A transformer's rating plate and two notice plates hang in front of the flat end wall of its tank, outdoors. This bracket holds the rating plate's lower edge and the notice plates' upper edges; other brackets hold their far edges.

Datum is the wall's face and the bracket's own centre. The plates are 1.5 mm steel, under 1 kg each, and their backs lie 60 mm from the wall. The rating plate is 350 mm wide, with rivet holes 13 mm above centre at 162 mm either side. The notice plates have holes 13 mm below centre, at 25 and 162 mm either side. All take 3.2 mm blind rivets with a grip of 5 to 6.5 mm. A stiffener stands 55 mm out from the wall, 110 mm higher up, behind the rating plate. We build 300 transformers a year, one bracket on each.

One wide bridge serves all three plates, so two rows of rivets share one pair of feet. I cut it by laser from 4 mm S235 and bend it twice into a U, 362 mm wide and 60 mm deep. That depth carries the rating plate past the 55 mm stiffener with 5 mm to spare.

The thickness comes from the rivets: 4 mm plus the 1.5 mm plate is 5.5 mm, inside their grip. The face is 60 mm high, which leaves 17 mm from each row to the edge. The legs' inner faces stand 15 mm outside the outer rivets, so the swollen rivet tails stay clear of the bends.

There are six holes of 3.3 mm, two above and four below. The feet are welded to the wall and the bracket is painted with the tank. Its back stays open at top and bottom, so rain runs through.

CAD program (CadQuery, mm):

```python
"""Middle plate bracket, standing on its feet: the wall's face is the XY plane, Z runs out from it, and Y is up on the tank."""

import cadquery as cq

BOTH = (-1, 1)
RIVET_HOLE = 3.3
BRACKET_W = 362
BRACKET_OUT = 60
BRACKET_T = 4
BRACKET_WIDE = 60
PLATE_W = 350
PLATE_GAP = 24
PLATE_SIDE = 13
RIVET_ROW = 13
RIVET_OUTER, RIVET_INNER = PLATE_W / 2 - PLATE_SIDE, PLATE_GAP / 2 + PLATE_SIDE
TOP_RIVETS = [(s * RIVET_OUTER, 0) for s in BOTH]
LOW_RIVETS = [(s * y, 0) for s in BOTH for y in (RIVET_INNER, RIVET_OUTER)]
MID_RIVETS = [(y, RIVET_ROW) for y, _ in TOP_RIVETS] + [(y, -RIVET_ROW) for y, _ in LOW_RIVETS]


def rounded_block(width, height, out, radius):
    """A block that stands on the XY plane, with its two short top edges rounded."""
    return (
        cq.Workplane("XY")
        .box(width, height, out, centered=(True, True, False))
        .edges("|Y and >Z")
        .fillet(radius)
    )


width = BRACKET_W
out = BRACKET_OUT
height = BRACKET_WIDE
rivets = MID_RIVETS

# The inner bend radius is one thickness
outer = rounded_block(width, height, out, 2 * BRACKET_T)
inner = rounded_block(width - 2 * BRACKET_T, height, out - BRACKET_T, BRACKET_T)

result = (
    outer.cut(inner)
    .faces(">Z")
    .workplane(origin=(0, 0, 0))
    .pushPoints(rivets)
    .hole(RIVET_HOLE)
)
```
